A floor mirror stands on two of these, one under each side; 400 are needed a year. Take the middle of the foot's top face as datum.

- An upright stands here on a tenon 45 mm long (fore and aft), 10 mm thick and 28 mm deep.
- Braces 15 mm thick stand on the top face, reaching 87.5 mm fore and aft of the datum. Each is located by a 6 × 30 mm dowel, half its length in the foot, 37.5 mm from the datum.
- The mirror's centre of mass is 480 mm above the floor. It must not tip fore or aft on a 10 degree slope.
- Worst load: 210 N down the upright, possibly all landing on one end of the foot.
- Depth available on the floor: 275 mm.
- Heated bedroom; dark polished look; it should not rock on its own middle.

Not tipping at 10 degrees needs 480 × tan 10° = 85 mm each way. I make the foot 275 mm long, which holds to about 16 degrees. It is cherry with the grain lengthwise, 40 mm high and 30 mm thick, mortised while the blank is square and then routed to outline.

The mortise is 45.2 × 10.2 mm with squared ends, so the tenon bears on all four sides. It is 29 mm deep, to leave 1 mm for glue. A relief 154 mm long and 4 mm high underneath puts the weight on a pad at each end, and still leaves 7 mm of wood below the mortise.

With 210 N on one toe the moment is 210 × 137.5 = 29 N m. The walls beside the mortise, 19.8 mm together and 36 mm high, see about 7 MPa.

The toes are 48 mm arcs. They start 90 mm from the middle, so the braces stand wholly on the flat. Two 6.1 mm holes, 16 mm deep, take the dowels.

CAD program (CadQuery, mm):

```python
"""Foot. The origin is at floor level, 40 mm below the middle of the top face."""

from math import sqrt
import cadquery as cq

EASE = 2  # radius of eased edges
JOINT_PLAY = 0.2
FOOT_L, FOOT_H = 275, 40
FOOT_T = 30
TOE_R = 48
RELIEF_L, RELIEF_H, RELIEF_R = 154, 4, 8
UPRIGHT_W = 45
TENON_T, TENON_L = 10, 28
MORTISE_L, MORTISE_W = UPRIGHT_W + JOINT_PLAY, TENON_T + JOINT_PLAY
GLUE_ROOM = 1  # under tenons and dowels
DOWEL_L = 30
DOWEL_HOLE = 6.1
DOWEL_OUT = 15  # from the upright; further out the gusset stands dry on the foot, free to shrink
DOWEL_DEPTH = DOWEL_L / 2 + GLUE_ROOM


def foot_outline():
    toe = sqrt(TOE_R**2 - (TOE_R - FOOT_H) ** 2)
    cove = sqrt(RELIEF_R**2 - (RELIEF_R - RELIEF_H) ** 2)
    return (
        cq.Workplane("XZ")
        .moveTo(-FOOT_L / 2 + toe, FOOT_H)
        .lineTo(FOOT_L / 2 - toe, FOOT_H)
        .radiusArc((FOOT_L / 2, 0), TOE_R)
        .lineTo(RELIEF_L / 2, 0)
        .radiusArc((RELIEF_L / 2 - cove, RELIEF_H), -RELIEF_R)
        .lineTo(-RELIEF_L / 2 + cove, RELIEF_H)
        .radiusArc((-RELIEF_L / 2, 0), -RELIEF_R)
        .lineTo(-FOOT_L / 2, 0)
        .radiusArc((-FOOT_L / 2 + toe, FOOT_H), TOE_R)
        .close()
    )


foot = foot_outline().extrude(FOOT_T / 2, both=True)
rims = foot.faces("|Y").edges()
foot = rims.filter(lambda e: e.Center().z > 2 * RELIEF_H).fillet(EASE)

top = cq.Workplane("XY", origin=(0, 0, FOOT_H))
dowel_x = UPRIGHT_W / 2 + DOWEL_OUT
result = (
    foot.copyWorkplane(top)
    # mortise, squared to fit the tenon on all four sides
    .rect(MORTISE_L, MORTISE_W)
    .cutBlind(-TENON_L - GLUE_ROOM)
    .copyWorkplane(top)
    .pushPoints([(-dowel_x, 0), (dowel_x, 0)])
    .hole(DOWEL_HOLE, DOWEL_DEPTH)
)
```
